In a robot's connector box the main harness, a 25 mm bundle, leaves through a round hole in the wall. Its first cable clamp must sit at about that height, above the box's floor plate.
- Datum: the plate's top (z = 0), under the middle of the clamp. The harness runs along x.
- The hole is 80 mm across, with its centre at z 50. A rubber grommet fills it and holds the bundle at its centre; the grommet's near face is 106 mm from the datum along x.
- The clamp's foot is 30 mm along x and 50 mm along y, and its bore lies 18 mm above the foot. Two M6 screws at y ±16.5 come down through it and stand out 11 mm below.
- The plate is 4 mm thick. M6 × 16 screws can come up through it at y ±16.5.
- A circuit board begins 23 mm from the datum along x.
- A fitter may pull the harness with 200 N.
- The box is closed and dry. 40 a year.

The clamp's bore should face the hole, and 30 mm of height puts it at 48 mm, 2 mm below the hole's centre. The grommet holds the bundle at that centre, but 91 mm lie between it and the clamp, and over that length the leads easily bend 2 mm.

A length of 30 mm square bar gives this height and the clamp's 30 mm width without machining. Sawn to 50 mm it matches the clamp's foot, and it stays 8 mm clear of the board.

Upper and lower screws share the same spacing, so two M6 threads right through serve both. The lower screws enter 12 mm and the upper ones 11 mm, and 7 mm remain between them.

A pull of 200 N at 48 mm tips the block with 9.6 Nm. About its edge, 15 mm from the screws, that is 320 N a screw. S235 is sawn, tapped, tumbled and zinc plated.

CAD program (CadQuery, mm):

```python
"""Clamp block. x is measured from the middle of the robot's base, so the brief's datum lies at x = -392; z = 0 is the plate's top."""

import cadquery as cq


class Clamp:
    # DIN 3015-1: the largest bore, the body, and the length of its M6 screws
    def __init__(self, group, largest, length, pitch, height, screw):
        self.group = group
        self.largest = largest
        self.length = length
        self.pitch = pitch
        self.height = height
        self.screw = screw


CLAMP_GROUPS = [Clamp(2, 18, 42, 26, 33, 45), Clamp(3, 25, 50, 33, 36, 50), Clamp(4, 32, 59, 40, 42, 55), Clamp(5, 42, 71, 52, 58, 70)]
CLAMP_W = 30
BASE_BUNDLE = 25
BOX_LEDGE = 29
PLATE_T = 4
CLAMP_BLOCK = 30
BASE_CLAMP = (-392, 0, BOX_LEDGE + PLATE_T + CLAMP_BLOCK)


def row(pitch, count):
    return [pitch * (k - (count - 1) / 2) for k in range(count)]


def clamp_group(d):
    return next(size for size in CLAMP_GROUPS if d <= size.largest)


def clamp_screws(d):
    return row(clamp_group(d).pitch, 2)


BASE_CLAMP_SCREWS = [(BASE_CLAMP[0], y) for y in clamp_screws(BASE_BUNDLE)]

result = (
    cq.Workplane("XY")
    .center(*BASE_CLAMP[:2])
    .rect(CLAMP_W, clamp_group(BASE_BUNDLE).length)
    .extrude(CLAMP_BLOCK)
    .cut(cq.Workplane("XY").pushPoints(BASE_CLAMP_SCREWS).circle(6 / 2).extrude(CLAMP_BLOCK))
)
```
